Wide belts hold a user's thighs to a training chair. The webbing alone cuts into older skin, so each belt gets a pad on the face toward the thigh.

What is fixed:
- Belt: 110 mm wide, 2 mm thick. The pad is glued to it.
- Straight stretch that is free for the pad: 240 mm. Beyond it the belt bends and runs through a ring.
- The belt is pulled tight by hand, with about 100 N, and wraps part of the way round the thigh.

What is wanted:
- No hard edge against the leg.
- A surface that can be wiped.
- Two per chair, 400 a year.

A pad on a belt has to bend with it, so it should be soft and fairly thin. I take skinned polyurethane foam, 12 mm thick, foamed in a shut mould. Its closed skin can be wiped, and it needs no sewn cover.

It is 190 mm long, which spans the front of a thigh and leaves 50 mm of the free stretch. The belt can then still bend near its root and at the ring.

At 100 mm wide it stays 5 mm inside each edge of the webbing. The belt's edge protects it from being peeled off, and there is some room for placing it by hand.

The edge toward the leg is rounded to 7 mm, more than half the thickness, so the pressure fades out instead of ending in a line. The corners have a 12 mm radius, and the sides lean 3° for the mould.

CAD program (CadQuery, mm):

```python
"""Belt pad."""

import math
import cadquery as cq

DRAFT = 3
BELT_PAD = (190, 100, 12)


def outline(inset=0):
    """The pad's rectangle with rounded corners."""
    return (
        cq.Sketch()
        .rect(BELT_PAD[0] - 2 * inset, BELT_PAD[1] - 2 * inset)
        .vertices()
        .fillet(corner - inset)
        .reset()
    )


corner = 12
top = BELT_PAD[2]
edge = 7

slope = math.tan(math.radians(DRAFT))
result = (
    cq.Workplane("XY")
    .placeSketch(outline(), outline(top * slope).moved(cq.Location(cq.Vector(0, 0, top))))
    .loft(ruled=True)
    .faces(">Z")
    .edges()
    .fillet(edge)
    .translate((BELT_PAD[0] / 2, 0, 0))
)
```
